Inside a dry pressure can that lies level in an underwater vehicle, three electronics units must be held in a row and come out together for service. Each unit is 200 mm long, 140 wide and 110 high, with a 30 mm plug on top and two M6 threads in its base, 140 mm apart lengthwise; the heaviest set weighs 10.5 kg.

The can's bore is 240 mm, with about 850 mm free between its end caps. One cap offers two M6 threads in its inner face, 45 mm below the can's axis and 45 mm to each side. The tube is slid on after the units are wired. Nine are needed a year.

The units need a floor and the cap needs a foot, so one piece of 5 mm 5052 sheet with a single bend does both. The foot is 45 mm high and takes the two cap screws.

I set the floor's upper face 75 mm below the axis. The plugs then end 65 mm above it, with room for leads. At 170 mm wide, the lower edges lie 117 mm from the axis, 3 mm inside the bore. The floor is 780 mm long and carries the units at 240 mm pitch, which leaves 40 mm between them.

Hanging from its foot alone, such a sheet would sag about 50 mm under 10.5 kg. I don't stiffen it, because the tube is there: after less than 5 mm of drop the edges rest on its wall. With the tube off nothing catches the sheet, so the can is stood on this cap while the units are wired, and the tube is lowered over them. Upright, their weight leans the free end by only a little over 10 mm, and a hand steadies it. The can is stood up the same way before it is opened. The bend has an 8 mm inner radius, gentle enough for this temper.

CAD program (CadQuery, mm):

```python
"""Chassis. Z runs along the can's axis from the cap's inner face, and Y is up when the can lies level."""

import cadquery as cq

UNIT_PITCH = 240
CHASSIS = (780, 170, 5, 45, -75)
CHASSIS_BEND = 8
UNIT_SCREW = 70
CLEARANCE = {3: 3.4, 4: 4.5, 5: 5.5, 6: 6.6, 8: 9, 10: 11, 12: 13.5, 20: 22}

CHASSIS_SCREWS = [(x, CHASSIS[4] + 30) for x in (-45, 45)]


def unit_places():
    return [CHASSIS[0] / 2 + UNIT_PITCH * i for i in (-1, 0, 1)]


length, width, sheet, flange, level = CHASSIS
unit_screws = [(0, z + side * UNIT_SCREW) for z in unit_places() for side in (1, -1)]

part = (
    cq.Workplane("YZ")
    .polyline([(level - sheet, 0), (level + flange, 0), (level + flange, sheet), (level, sheet), (level, length), (level - sheet, length)])
    .close()
    .extrude(width / 2, both=True)
)
part = part.edges(cq.selectors.NearestToPointSelector((0, level, sheet))).fillet(CHASSIS_BEND)
part = part.edges(cq.selectors.NearestToPointSelector((0, level - sheet, 0))).fillet(CHASSIS_BEND + sheet)

flange_holes = cq.Workplane("XY").pushPoints(CHASSIS_SCREWS).circle(CLEARANCE[6] / 2).extrude(sheet)
unit_holes = cq.Workplane("XZ", origin=(0, level, 0)).pushPoints(unit_screws).circle(CLEARANCE[6] / 2).extrude(sheet)

result = part.cut(flange_holes).cut(unit_holes)
```
